Inside a cup wheel that turns at 4000 rpm, a still nozzle has to throw 6 L/min of deionised water outward on to the wheel's inner cone, from where it runs to the diamonds. Heights are from the wheel's cutting plane, where the wafer lies: the cone goes from Ø220 at 17 mm to Ø236 at 8 mm, and the water comes down a pipe with a Ø10 bore, a plain Ø12.5 nose that ends at 15 mm, and an M14 x 1 thread from 19 to 33 mm. The turning wheel mount is overhead, with its underside at 26 mm and a Ø32 bore round the pipe; 40 nozzles are needed a year.

Deionised water attacks plain steel, so the nozzle is stainless 316. It is turned and tapped, then drilled across for its jets.

Six Ø2.5 jets have 29.5 mm² together, so 6 L/min leaves at 3.4 m/s. They start at 12 mm height from a Ø60 rim. On the way to the cone the water falls about 3 mm and lands near 9 mm, still on the cone. Ø3 jets would be slower, fall over 6 mm and pass below it.

The rim is 10 mm high and starts 8 mm above the wafer. Above it the body tapers to a Ø22 neck, which leaves 5 mm to the turning mount's bore.

The M14 x 1 thread ends above an inner shoulder. The pipe's nose is tightened against that, so the nozzle locks at a fixed height and the joint closes. A 2 mm floor shuts the bore below the jets.

The model, in FreeCAD:

```python
"""Wheel nozzle. z = 0 is its underside, 8 mm above the wheel's cutting plane."""

import FreeCAD as App
import Part
from FreeCAD import Vector

UP = Vector(0, 0, 1)
LEFT = Vector(-1, 0, 0)
PIPE_D = 14
PIPE_WALL = 2
PIPE_PITCH = 1
H_NOZZLE = 8
H_PIPE = 15
NOZZLE_THREAD = (10, 22)


def disc(d, z0, z1):
    return Part.makeCylinder(d / 2, z1 - z0, Vector(0, 0, z0))


def radial(outside, count, z, d, depth):
    """Holes from a round face toward its axis."""
    over = 1  # starts clear of the round face
    hole = Part.makeCylinder(d / 2, depth + over, Vector(outside / 2 + over, 0, z), LEFT)
    return [hole.rotated(Vector(0, 0, 0), UP, i * 360 / count) for i in range(count)]


top = NOZZLE_THREAD[1]
nozzle = disc(60, 0, 10).multiFuse([
    Part.makeCone(60 / 2, 22 / 2, 6, Vector(0, 0, 10)),
    disc(22, 16, top),
]).removeSplitter()
nozzle = nozzle.cut(disc(PIPE_D, *NOZZLE_THREAD))
nozzle = nozzle.cut(disc(PIPE_D - PIPE_PITCH, H_PIPE - H_NOZZLE, top))  # seat for the pipe's nose
nozzle = nozzle.cut(disc(PIPE_D - 2 * PIPE_WALL, 2, top))
for hole in radial(60, 6, 4, 2.5, 26.5):
    nozzle = nozzle.cut(hole)

result = nozzle.removeSplitter()
Part.show(result)
```
